Inside the cover of a belt oil skimmer, two M5 screws 50 mm apart on a level line, put in from outside and threaded into a loose nut bar of 66 x 16 x 5 mm, hold this part to the wall, and it carries the oil chute and the wiper, both 304 stainless, which must be adjustable 3.5 mm up and 3 mm down with the screws only slackened. From the middle of that line on the wall's inner face, the outlet opening starts 19 mm below; the chute, 97 mm wide inside with a 1.5 mm floor and 1.5 mm inside corners, slopes outwards at 40 degrees below level, its underside meeting the wall 44.4 mm below; the wiper's back leans 15 degrees from upright, top towards the belt, and is 96.7 mm wide down to a shoulder 2.8 mm below and 19.5 mm inward, then 90.4 mm. The belt pushes on the wiper with an estimated 35 N, 72 mm from the screws; 300 a year.

Chute and wiper have to move together, so one U-shaped bracket holds both. It is 3 mm 304, laser cut, bent, welded to its two stainless neighbours and passivated.

Over the legs it measures 96.7 mm, 0.15 mm less than the chute on each side. The legs are up to 31 mm deep and lap the chute's sides for welding. Their ends are cut at 15 degrees to seat the wiper's back, with a step that locates its shoulder. The corner next to the chute is trimmed parallel to the floor and 2 mm above it, clear of the inside bends.

Two slots of 11.5 x 5.5 mm give the 5 mm screws 11.5 - 5 = 6.5 mm of travel. The web is 30 mm high, so at the lowest setting its edge is 18 mm below the screws and still above the outlet.

The wiper's load makes 35 x 72 = 2.5 N m. Half of it twists each side of the web, at 1,260 / (30 x 3² / 3) = 14 MPa.

The model, in build123d:

```python
"""Chute bracket. Carries chute and wiper. Two screws from outside clamp it between cover and nut bar; its slots set the squeeze.

In use +x points down and +z outwards; the origin is the middle of the screws' line on the wall's inner face."""

from build123d import *

M3 = 3
M5 = 5
M6 = 6
M8 = 8
CLEAR = {M3: 3.4, M5: 5.5, M6: 6.6, M8: 9}  # ISO 273
WELD_GAP = 0.15
EDGE = 0.5
HEAD_W = 153.5
SHEET = 1.5
CORNER_R = 2 * SHEET
AXIS_Z = HEAD_W / 2
BELT_T = 5
DRIVE_X = -247.5
DRIVE_D = 70
CHUTE_W = 100
CHUTE_ANGLE = 50
CHUTE_X, CHUTE_OUT = -142, 29
BRACKET_X, BRACKET_PITCH = -212, 50
BRACKET_W = 30
BRACKET_T = 3
BRACKET_H = 31
BRACKET_SPAN = CHUTE_W - 2 * (SHEET + WELD_GAP)
WIPER_SHOULDER = 66
WIPER_ANGLE = 15
CURL_R = 4
NIP_ANGLE = 35
SQUEEZE = 1.5  # wrung from the felt, this gives 43 L/h at 27 rpm and 49 L/h at 31 rpm
CHUTE_UP, CHUTE_DOWN = 3.5, 3  # in the bracket's slots: the curl then stands 5.6 or 1.9 off the pulley
MIDDLE = Pos(0, 0, AXIS_Z)
DRIVE = MIDDLE * Pos(DRIVE_X, 0, 0)
SLOPE = Rot(0, -CHUTE_ANGLE, 0)
CHUTE = Pos(CHUTE_X, 0, HEAD_W + CHUTE_OUT) * SLOPE
BRACKET = Pos(BRACKET_X, 0, HEAD_W - SHEET)
WIPER = DRIVE * Rot(0, -NIP_ANGLE, 0) * Pos(0, 0, DRIVE_D / 2 + BELT_T - SQUEEZE + CURL_R) * Rot(0, NIP_ANGLE - WIPER_ANGLE, 0)
DOWN = (Align.CENTER, Align.CENTER, Align.MAX)


def folded(corners, thickness, radius):
    """Section of a bent sheet: its outside runs anticlockwise through the corners; radius is the inner one."""
    with BuildSketch() as section:
        with BuildLine():
            FilletPolyline(*corners, radius=radius + thickness)
            offset(amount=thickness, side=Side.LEFT)
        make_face()
    return section.sketch


half = BRACKET_SPAN / 2
with BuildPart() as bracket:
    with BuildSketch(Plane.YZ):
        add(folded([(half, -BRACKET_H), (half, 0), (-half, 0), (-half, -BRACKET_H)], BRACKET_T, BRACKET_T))
    extrude(amount=BRACKET_W / 2, both=True)
    split(bisect_by=Plane(BRACKET.inverse() * CHUTE).offset(CORNER_R + EDGE))  # the legs clear the chute's floor
    with Locations(BRACKET.inverse() * WIPER * Pos(0, 0, CURL_R)):  # seat of the wiper
        Box(2 * WIPER_SHOULDER, CHUTE_W, BRACKET_H, align=DOWN, mode=Mode.SUBTRACT)
    with BuildSketch(), Locations(((CHUTE_UP - CHUTE_DOWN) / 2, 0)), GridLocations(0, BRACKET_PITCH, 1, 2):
        SlotOverall(CHUTE_UP + CHUTE_DOWN + M5, CLEAR[M5])
    extrude(amount=-BRACKET_T, mode=Mode.SUBTRACT)

result = bracket.part
```
